Four short steel packs on a motor shaft form its magnetic rotor. This is the sheet that fills them.

- The motor has two phases and must make 200 full steps a turn
- Stator: bore 35 mm, teeth 7.2° apart; play in caps and bearing seats and the shaft's bending may put the rotor 0.025 mm off centre, before bearing clearance and runout
- Shaft: 12 mm seat with a flat 5.3 mm from the axis; the sheets are bonded to it
- Ring magnets, 30 mm across with a 12.1 mm bore, lie flat against the packs
- Packs on opposite sides of a magnet must stand half a tooth apart; only one sheet die is available
- Torque: 2 N m over the four packs
- A pack must hold together before it is bonded
- 1,600,000 sheets a year

Two phases make four full steps per tooth, so 200 steps need 50 teeth. The sheet is stamped from 0.5 mm M400-50A.

The one-die limit decides where the teeth stand: a quarter pitch off the shaft's flat. A pack turned over then stands a quarter pitch off the other way, and the two differ by the half pitch required, 3.6°.

The finished diameter is 34.85 mm, ground on the shaft. That leaves a gap of 0.075 mm a side, three times that offset. A sheet stamped at this size would leave nothing to grind, and truing it would widen the gap. So it is stamped at 35.05 mm, 0.1 mm more a side, with the gaps between teeth carried on out through it. Once ground, the gaps between teeth are 1.3 mm wide at the tips, 1 mm at the bottom and 0.8 mm deep.

The bore is 12.02 mm with its flat at 5.31 mm, which leaves 0.01 mm all round for the bond and keys the sheet. Three half-sheared pegs at a radius of 11 mm, 0.25 mm high, lock each sheet into the next. They lie under the magnet, so each pack ends in a sheet with holes that takes them in. That sheet is cut by the same die and ground with the others, so its designer is asked for the same outside, 35.05 mm.

CAD program (build123d, mm):

```python
"""Rotor lamination."""

import math
from functools import cache
from build123d import *

SHEET_T = 0.5  # electrical steel
BORE_D = 35
AIR_GAP = 0.075  # between the honed bore and the rotor, which is ground on its own journals
GRIND_STOCK = 0.1  # a side, left on the stamped sheet for that grinding
PEG_D, PEG_H = 2, 0.25  # half-sheared pegs, by which the dies lock the sheets into packs
ROTOR_PEG_R = 11
ROTOR_TEETH = 50  # 200 full steps a turn
TOOTH_GAP, TOOTH_ROOT = 1.3, 1  # between two teeth, at their tips and at the bottom
TOOTH_DEEP = 0.8
GAP_OVER = 0.5  # a gap runs on past the tips
CORE_SEAT_D = 12
CORE_FLAT = 5.3  # from the axis; keys the rotor laminations
CORE_PLAY = 0.02  # bond line
ROTOR_D = BORE_D - 2 * AIR_GAP
TOOTH_ANGLE = 360 / ROTOR_TEETH
BOTTOM = (Align.CENTER, Align.CENTER, Align.MIN)


def turned(point, angle):
    """A point of the plane turned about the origin; a corner radius after it is kept."""
    c, s = math.cos(math.radians(angle)), math.sin(math.radians(angle))
    return (point[0] * c - point[1] * s, point[0] * s + point[1] * c, *point[2:])


def bent(points, radii):
    """Lines and arcs through the points; the first and the last are ends."""
    points, edges = [Vector(p) for p in points], []
    here = points[0]
    for before, corner, after, radius in zip(points, points[1:], points[2:], radii):
        a, b = (before - corner).normalized(), (after - corner).normalized()
        half = math.radians(a.get_angle(b)) / 2
        start = corner + a * (radius / math.tan(half))
        if (start - here).length > 1e-6:
            edges.append(Edge.make_line(here, start))
        here = corner + b * (radius / math.tan(half))
        if radius:
            edges.append(Edge.make_three_point_arc(start, corner + (a + b).normalized() * (radius / math.sin(half) - radius), here))
    return edges + ([Edge.make_line(here, points[-1])] if (points[-1] - here).length > 1e-6 else [])


def outline(corners):
    """A face from corners (x, y) or (x, y, radius)."""
    points = [Vector(c[0], c[1]) for c in corners]
    radii = [c[2] if len(c) > 2 else 0 for c in corners]
    edges = bent([points[-1], *points, points[0]], radii)
    a, b = edges[-1] @ 0, edges[0] @ 1
    face = Face(Wire(edges[1:-1] + ([Edge.make_line(a, b)] if (a - b).length > 1e-6 else [])))
    return face if face.normal_at().Z > 0 else -face


def gap_corners(tip, way):
    """The gap between two teeth, about +x; it goes into the steel the given way."""
    side = [(tip - way * GAP_OVER, (TOOTH_GAP + (TOOTH_GAP - TOOTH_ROOT) * GAP_OVER / TOOTH_DEEP) / 2), (tip + way * TOOTH_DEEP, TOOTH_ROOT / 2)]
    return side + [(x, -y) for x, y in reversed(side)]


ROTOR_GAP = gap_corners(ROTOR_D / 2, -1)
ROTOR_GAP_ANGLES = [90 + (k + 0.25) * TOOTH_ANGLE for k in range(ROTOR_TEETH)]
ROTOR_PEGS = [turned((0, ROTOR_PEG_R), 120 * k) for k in range(3)]


@cache
def rotor_sheet():
    with BuildPart() as sheet:
        with BuildSketch():
            Circle(ROTOR_D / 2 + GRIND_STOCK)
            with Locations(*[Rot(Z=a) for a in ROTOR_GAP_ANGLES]):
                add(outline(ROTOR_GAP), mode=Mode.SUBTRACT)
            with BuildSketch(mode=Mode.SUBTRACT):
                Circle((CORE_SEAT_D + CORE_PLAY) / 2)
                split(bisect_by=Plane.XZ.offset(CORE_FLAT + CORE_PLAY / 2), keep=Keep.BOTTOM)
        extrude(amount=SHEET_T)
    return sheet.part


blank = rotor_sheet()
places = ROTOR_PEGS
end = False

with BuildPart() as sheet:
    add(blank)
    with Locations(*places):
        Cylinder(PEG_D / 2, SHEET_T if end else PEG_H, align=BOTTOM, mode=Mode.SUBTRACT)
    if not end:
        with Locations(*[(x, y, SHEET_T) for x, y in places]):
            Cylinder(PEG_D / 2, PEG_H, align=BOTTOM)

result = sheet.part
```
